Our robot fingertips measure force by light through clear silicone, cast between two facing plates. This is one of those plates. Datum: centre of its outer face, z toward the silicone, y to the finger's back; mm.

- Outer face: bolts to a flat seat with three M2 screws on a 14 circle, one of them at -y. The screws will be undone now and then.
- Circuit board: underside at z 5.5, 1 thick, a hexagon 11.7 from centre to corner. A tab 11.7 wide reaches y 20. Parts under it fill a circle of 10, 1.2 deep.
- Opposite plate: outer face at z 21, built to meet this one halfway. A silicone band 5 high must stay visible between the two rims.

The fingertip is 27 across. Its pad takes up to 29 N toward +y, 22.5 from the middle of the silicone. The silicone must grip the plate, and must not be squeezed by more than 1 mm at the back. Forty a year.

Small nut slots, a groove and a keyed pocket in a 27 mm disc suit a resin print, lip upward.

The plate is 8 mm high, which leaves the 5 mm band between two of them. A 24 mm bore goes down to z 5.5 for the board. An opening in the lip fits the tab and keys the board, and a pocket 10.4 mm across and 1.3 deep clears the parts below it. Threads in resin would wear, so three slots from the side take M2 nuts.

Bonding alone should not hold the silicone. A groove 0.6 mm deep runs round the foot of the lip, and a window 4.5 by 1.4 mm goes through it; the silicone fills both.

The push on the pad closes the gap at the back. Two posts beside the tab therefore rise to z 10.15, 0.7 mm short of the opposite pair. They meet before the silicone is squeezed by 1 mm, and carry the rest of the load.

The model, in CadQuery:

```python
"""Sensor plate A."""

import math

import cadquery as cq

PRINT_ROOM = 0.3
M2_CLEAR = 2.2
NUT_FLATS, NUT_H = 4, 1.6  # ISO 4032 M2
NUT_ROOM = 0.1
TIP_D, PLATE_H, BAND = 27, 8, 5
SENSOR_H = 2 * PLATE_H + BAND
PLATE_FLOOR, PLATE_BORE = 5.5, 24
FIRST_NUT = {"A": 270, "B": 90}  # where the first of a plate's three nuts lies
SENSOR_PCD, NUT_SLOT_Z, SENSOR_HOLE_DEPTH = 14, 1.8, 4.9
PORT_W, PORT_H, PORT_ANGLE = 4.5, 1.4, 55  # the window in the lip, which the silicone keys into
UNDERCUT = 0.6  # a groove round the foot of the lip, as high as the window, locks the silicone in
BUFFER_X, BUFFER_Y, BUFFER_ROOT, BUFFER_GAP = (6.3, 8.7), (13.8, 16.5), 4.5, 0.7  # posts beside the tabs meet past 13 N on the pad
PARTS_POCKET_D, PARTS_POCKET = 10.4, 1.3  # for the parts under the board
BOARD_R = 11.7


def bore(z, diameter, depth):
    return cq.Workplane("XY", origin=(0, 0, z)).circle(diameter / 2).extrude(-depth)


def block(xs, ys, zs):
    return cq.Workplane("XY", origin=(xs[0], ys[0], zs[0])).box(
        xs[1] - xs[0], ys[1] - ys[0], zs[1] - zs[0], centered=False
    )


def both(half):
    return (-half, half)


first_nut = FIRST_NUT["A"]
port = 270 + PORT_ANGLE

plate = (
    cq.Workplane("XY")
    .circle(TIP_D / 2)
    .extrude(PLATE_H)
    .cut(bore(PLATE_H, PLATE_BORE, PLATE_H - PLATE_FLOOR))
    .cut(bore(PLATE_FLOOR + PORT_H, PLATE_BORE + 2 * UNDERCUT, PORT_H))
)

buffer = block(BUFFER_X, (SENSOR_PCD / 2, BUFFER_Y[1]), (0, BUFFER_ROOT)).union(
    block(BUFFER_X, BUFFER_Y, (0, (SENSOR_H - BUFFER_GAP) / 2))
)
plate = plate.union(buffer).union(buffer.mirror("YZ"))

plate = plate.cut(
    block(both(BOARD_R / 2 + PRINT_ROOM), (0, TIP_D), (PLATE_FLOOR, PLATE_H))  # keys the board by its tab
).cut(bore(PLATE_FLOOR, PARTS_POCKET_D, PARTS_POCKET))

nut_plane = cq.Workplane("XY", origin=(SENSOR_PCD / 2, 0, NUT_SLOT_Z))
nut_slot = (
    nut_plane.polygon(6, (NUT_FLATS + NUT_ROOM) / math.cos(math.pi / 6))
    .extrude(NUT_H + NUT_ROOM, combine=False)
    .union(
        nut_plane.rect(TIP_D / 2, NUT_FLATS + NUT_ROOM, centered=(False, True))
        .extrude(NUT_H + NUT_ROOM, combine=False)
    )
)
for k in range(3):
    plate = plate.cut(nut_slot.rotate((0, 0, 0), (0, 0, 1), first_nut + k * 120))

screw_holes = (
    cq.Workplane("XY")
    .polarArray(SENSOR_PCD / 2, first_nut, 360, 3)
    .circle(M2_CLEAR / 2)
    .extrude(SENSOR_HOLE_DEPTH)
)
plate = plate.cut(screw_holes)

window = (
    cq.Workplane("XY", origin=(TIP_D / 2, 0, PLATE_FLOOR))
    .box(5, PORT_W, PORT_H, centered=(True, True, False))
    .rotate((0, 0, 0), (0, 0, 1), port)
)

result = plate.cut(window)
```
